One rib closes the inner end of a drone's plug-on right wing panel, 120 a year. It passes about 70 N and 10 N m of twist between the skins and two glued tubes.

x is measured back from the nose, z up from the flat underside. The chord is 420 mm, the nose is at z = 20, and the wing is 43 mm deep at x = 42, 55 mm at 126, 42 mm at 252 and 22 mm at 340. Skin and glue take 0.85 mm of that on each face. These sizes hold at the joint face; 17 mm outboard of it the chord is 2.1 mm shorter, the nose lies 1.2 mm further back and the underside 0.5 mm higher. The tubes are 30 mm at (117, 34) and 16 mm at (285, 19).

A 22 × 9 mm plug, 10 mm deep, sits at (198, 25). On the upper skin are two latch keepers at x = 59 and 365, 7.7 mm outboard of the rib's joint face. Each has two 2.2 × 9.5 mm screws, 7 mm to either side of its middle along the chord. Foam fills the panel from 17 mm outboard of the joint face.

This rib has to be several things at once: end wall, glue flange, tube seat, plug seat and screw block. Built up from sheet it would be many pieces, so I sinter it in PA12, where none of that costs extra.

A 2.5 mm web closes the panel. Round it a 1.4 mm flange runs 17 mm outboard, which gives the skins a broad glue face and stops where the foam begins. Both tubes sit in collars with about 2 mm of wall along the same 17 mm. Their 168 mm spacing turns the 10 N m of twist into a pair of 60 N forces.

Under each keeper a solid pad reaches 11 mm below the skin's outside, with 1.75 mm pilot holes, so the screws cut their thread in nylon. The plug has a thickened seat. Five round windows of 14 to 32 mm lighten the web. The rib stops 40 mm short of the trailing edge.

The model, in CadQuery:

```python
"""Root rib right, drawn for the left side and mirrored at the end.
Aircraft datum: x forward from the wing's nose at the joint, so that places behind it are negative; y to the left, with this rib's joint face at y = -680.3; z up, with the wing's flat underside at z = 518."""

import math
import cadquery as cq

FOIL_SKIN = 0.7
BOND = 0.15
EDGE = 1.0
PILOT = {2.2: 1.75, 2.9: 2.3, 3.5: 2.8}  # holes for thread-forming screws
INCIDENCE = 2.6
WING_TOP = (((1.25, 2.4), (5, 4.9), (10, 6.8), (20, 8.9), (30, 9.8), (40, 9.8), (50, 9.2), (60, 8.0)), 72, 11.5)
WING_BOTTOM = (((1.25, 1.6), (5, 2.9), (10, 3.5), (18, 3.8)), 28, INCIDENCE)  # flat and level behind the nose
WING = (WING_TOP, WING_BOTTOM)
SPLIT_Y = 680
TIP_Y = 1716
SEAM = 0.3
ROOT_CHORD, TIP_CHORD, WING_Z, TIP_SETBACK, TIP_RISE = 420, 294, 518, 74, 30
WING_LATCH_XS = (-59, -365)
JOINER = (30, 27, 750)
REAR_PIN = (16, 14, 310)
MAIN_SPAR = (-117, 552)
REAR_SPAR = (-285, 537)
LOOM_X = -198
END_RIB = (2.5, 17)  # web and flange
COLLAR = 2
LUG = (-70, 539)
PLUG = (22, 9, 10)
LATCH_SET, KEEPER_HOLES = (16, 8), ((0, -7), (0, 7))  # middles of a latch and its keeper from the seam
LATCH_SCREW, LATCH_PAD = 9.5, 11  # length of their screws, and depth of the pads that take them


def sin(degrees):
    return math.sin(math.radians(degrees))


def cos(degrees):
    return math.cos(math.radians(degrees))


def tan(degrees):
    return math.tan(math.radians(degrees))


def foil_side(side, chord, inset, end):
    """One side of an aerofoil, x aft and y outward: its curve from the nose, and the straight run to end."""
    table, straight, angle = side
    slope = tan(angle)

    def height(u):
        return EDGE + (chord - u) * slope

    stations = [0, *(s / 100 for s, _ in table), straight / 100]
    points = [(0, 0), *((s * chord / 100, h * chord / 100) for s, h in table), (stations[-1] * chord, height(stations[-1] * chord))]
    roots = [s ** 0.5 for s in stations]
    curve = cq.Edge.makeSpline(
        [cq.Vector(*p) for p in points],
        tangents=[cq.Vector(0, points[1][1] / roots[1]), cq.Vector(1, -slope) * (2 * roots[-1] * chord)],
        parameters=roots,
        scale=False,
    )
    runs = [0.12 * k / 18 + 0.88 * (k / 18) ** 2.2 for k in range(19)]
    points = [curve.positionAt(r) + curve.tangentAt(r).cross(cq.Vector(0, 0, 1)) * inset for r in runs]
    curve = cq.Edge.makeSpline(
        points,
        tangents=[curve.tangentAt(r) * curve.Length() for r in (0, 1)],
        parameters=runs,
        scale=False,
    )
    return curve, cq.Edge.makeLine(points[-1], cq.Vector(end, height(end) - inset * math.hypot(1, slope)))


def foil(shape, chord, inset, end):
    """The whole section."""
    upper, lower = (foil_side(side, chord, inset, end) for side in shape)
    lower = [edge.moved(cq.Location((0, 0, 0), (1, 0, 0), 180)) for edge in lower]
    back = cq.Edge.makeLine(upper[1].endPoint(), lower[1].endPoint())
    return cq.Wire.assembleEdges([*upper, back, *lower[::-1]])


def wing_station(y):
    """The plane of the wing's section at y (origin at the nose, x aft, y up) and its chord."""
    out = max(y - SPLIT_Y, 0) / (TIP_Y - SPLIT_Y)
    chord = ROOT_CHORD + (TIP_CHORD - ROOT_CHORD) * out
    nose = (-TIP_SETBACK * out, y, WING_Z + TIP_RISE * out + chord * sin(INCIDENCE) + EDGE * cos(INCIDENCE))
    return cq.Plane(nose, (-cos(INCIDENCE), 0, -sin(INCIDENCE)), (0, 1, 0)), chord


def wing_section(y, inset=0.0, short=0.0):
    plane, chord = wing_station(y)
    return foil(WING, chord, inset, chord - short).moved(plane.location)


def wing_body(y0, y1, inset=0.0, short=0.0):
    return cq.Solid.makeLoft([wing_section(y, inset, short) for y in (y0, y1)], True)


def keeper_place(wing, x):
    """The plane of a latch's keeper, bedded on sealant on top of the wing, with x away from the seam and z outward."""
    y = SPLIT_Y + LATCH_SET[1]
    ray = cq.Edge.makeLine(cq.Vector(x, y, 700), cq.Vector(x, y, 400))
    point = cq.Vector(x, y, max(v.Z for v in ray.intersect(wing).Vertices()))
    skin = wing.facesIntersectedByLine((x, y, 700), (0, 0, -1))[0]
    normal = skin.normalAt(point)
    if normal.z < 0:
        normal = normal * -1
    return cq.Plane(point + normal * BOND, cq.Vector(0, 1, 0) - normal * normal.y, normal)


RIB_INSET = FOIL_SKIN + BOND
WING_PLUG_AT = (LOOM_X, 543)
WING_WINDOWS = ((LUG[0], LUG[1], 20), (-32, 540, 20), (-160, 545, 32), (-240, 540, 28), (-322, 532, 14))


def make_root_rib_left():
    """A flanged rib at a transport joint, with collars for the tubes, pads for the latches and a seat for the plug."""
    y = SPLIT_Y + SEAM
    web, flange = (y + size for size in END_RIB)
    joint = cq.Workplane("XZ", origin=(0, y, 0))
    wing = wing_body(SPLIT_Y, TIP_Y)
    keepers = [keeper_place(wing, x) for x in WING_LATCH_XS]

    # collars, plug seat and latch pads
    kept = (
        joint.moveTo(*MAIN_SPAR).circle(JOINER[0] / 2 + COLLAR)
        .moveTo(*REAR_SPAR).circle(REAR_PIN[0] / 2 + COLLAR)
        .extrude(-END_RIB[1])
    )
    kept = kept.union(
        cq.Workplane("XZ", origin=(0, y, 0))
        .moveTo(*WING_PLUG_AT).rect(PLUG[0] + 4, PLUG[1] + 4)
        .extrude(-PLUG[2])
    )
    for place in keepers:
        kept = kept.union(
            cq.Workplane(place).workplane(offset=3)
            .moveTo(-2, 0).rect(16, 23)
            .extrude(-(LATCH_PAD + 3))
        )

    hollow = cq.Workplane(obj=wing_body(web, flange + 1, RIB_INSET + 1.4, 42)).cut(kept)
    rib = cq.Workplane(obj=wing_body(y, flange, RIB_INSET, 40)).cut(hollow)

    # tubes, plug and windows
    openings = (
        cq.Workplane("XZ", origin=(0, y, 0))
        .moveTo(*MAIN_SPAR).circle(JOINER[0] / 2 + BOND)
        .moveTo(*REAR_SPAR).circle(REAR_PIN[0] / 2 + BOND)
        .moveTo(*WING_PLUG_AT).rect(PLUG[0] + 2 * BOND, PLUG[1] + 2 * BOND)
    )
    for x, z, d in WING_WINDOWS:
        openings = openings.moveTo(x, z).circle(d / 2)
    rib = rib.cut(openings.extrude(40, both=True))

    # keeper screws
    for place in keepers:
        rib = rib.cut(
            cq.Workplane(place).workplane(offset=2)
            .pushPoints(KEEPER_HOLES).circle(PILOT[2.2] / 2)
            .extrude(-(LATCH_SCREW + 2))
        )
    return rib


result = make_root_rib_left().mirror("XZ")
```
